When the power goes off, 984 N of spring force squeezes this friction part between two flat steel plates, and it must hold 15 N m in a dry brake; the torque can reach 40 N m before it slips. It is carried by a steel disc, 92 mm across and 2.5 mm thick, with six 6 mm round notches centred on its rim, lying midway between plates that stand 6.5 mm apart when closed. Fixed spacers leave a 97 mm circle free around it, the plates' faces begin at 64 mm diameter, and the brake opens by only 0.2 mm in all. The yearly number is 300.

With two working faces, 15 N m needs a friction of only 15 / (984 x 2 x 0.043) = 0.18 at a mean radius of 43 mm. A moulded phenolic friction compound, at 0.3 or more, gives 25 N m.

I put the ring as far out as the spacers allow: 96 mm outside, 76 mm inside. The face pressure is 984 N on 2,640 mm², or 0.37 MPa.

The compound is hot pressed round the carrier's rim, 2 mm thick on each side and 2 mm beyond its edge. It fills the six notches, so the torque does not rest on the bond. At 40 N m each notch takes 145 N, about 19 MPa on its flank.

The mould parts at mid-thickness, and both edges have 2° of draft from there. Pressing alone is not accurate enough for a 0.2 mm gap, so both faces are machined afterwards to 6.5 mm overall, within 0.05 mm.

The part in build123d (millimetres):

```python
"""Brake lining. Hot pressed round the carrier's rim, then faced on both sides to its thickness within 0.05"""

import math
from build123d import *

LINING_T = 2
LINING_ID = 76
LINING_DRAFT = 2
DISC_D = 96
CARRIER_D, CARRIER_T, CARRIER_NOTCHES, CARRIER_NOTCH_D = 92, 2.5, 6, 6
DISC_T = 2 * LINING_T + CARRIER_T
MODULE, TEETH, PRESSURE_ANGLE, SPLINE_PLAY = 2, 28, 20, 0.1  # teeth of the carrier's bore; the play lets it rock 0.2 degrees on its hub
UP = (Align.CENTER, Align.CENTER, Align.MIN)


def polar(radius, angle):
    return radius * math.cos(math.radians(angle)), radius * math.sin(math.radians(angle))


def chamfered(corners):
    """A closed half section of (diameter, z) or (diameter, z, chamfer) corners as plain (diameter, z) points."""
    points = []
    for i, (d, z, *size) in enumerate(corners):
        if not size:
            points.append((d, z))
            continue
        for other in (corners[i - 1], corners[(i + 1) % len(corners)]):
            share = size[0] / math.hypot((other[0] - d) / 2, other[1] - z)
            points.append((d + (other[0] - d) * share, z + (other[1] - z) * share))
    return points


def half_section(corners, base=0):
    """The sketch to revolve, lowered by the height at which the piece sits."""
    with BuildSketch(Plane.XZ) as section:
        Polygon(*[(d / 2, z - base) for d, z in chamfered(corners)], align=None)
    return section.sketch


def spline_outline(tip_d, root_d, thicker=0):
    """Involute teeth, the first on +x: for each the foot, the flank's three points, and the same down the other side."""
    pitch_r = MODULE * TEETH / 2
    base_r = pitch_r * math.cos(math.radians(PRESSURE_ANGLE))

    def involute(radius):
        angle = math.acos(min(base_r / radius, 1))
        return math.tan(angle) - angle

    def half_angle(radius):
        return math.degrees((math.pi * MODULE / 2 + thicker) / (2 * pitch_r) + involute(pitch_r) - involute(radius))

    radii = (root_d / 2, pitch_r - 0.65 * MODULE, pitch_r, tip_d / 2)
    return [[polar(r, 360 * i / TEETH + side * half_angle(r)) for side in (-1, 1) for r in radii[::-side]] for i in range(TEETH)]


def spline_sketch(tip_d, root_d, thicker=0):
    teeth = spline_outline(tip_d, root_d, thicker)
    with BuildSketch() as sketch:
        with BuildLine():
            for tooth, following in zip(teeth, teeth[1:] + teeth[:1]):
                Line(*tooth[:2])
                ThreePointArc(*tooth[1:4])
                RadiusArc(tooth[3], tooth[4], -tip_d / 2)
                ThreePointArc(*tooth[4:7])
                Line(*tooth[6:])
                RadiusArc(tooth[7], following[0], -root_d / 2)
        make_face()
    return sketch.sketch


HUB_TIP_D = MODULE * (TEETH + 2)
CARRIER_SPLINE = (HUB_TIP_D + 0.8, MODULE * (TEETH - 1.6), SPLINE_PLAY)  # depth of the gaps, bore, play


def make_disc_carrier():
    """Floats on the hub's teeth; the notches in its rim key the lining"""
    with BuildPart() as carrier:
        Cylinder(CARRIER_D / 2, CARRIER_T, align=UP)
        with PolarLocations(CARRIER_D / 2, CARRIER_NOTCHES):
            Hole(CARRIER_NOTCH_D / 2)
        extrude(spline_sketch(*CARRIER_SPLINE), CARRIER_T, mode=Mode.SUBTRACT)
    return carrier.part


stock = 0

lean = 2 * (DISC_T / 2 + stock) * math.tan(math.radians(LINING_DRAFT))
low, middle, high = -stock, DISC_T / 2, DISC_T + stock
carrier = Pos(Z=LINING_T) * make_disc_carrier()
with BuildPart() as lining:
    revolve(half_section([(LINING_ID + lean, low), (DISC_D - lean, low), (DISC_D, middle), (DISC_D - lean, high), (LINING_ID + lean, high), (LINING_ID, middle)]), Axis.Z)
    add(carrier, mode=Mode.SUBTRACT)

result = lining.part
```
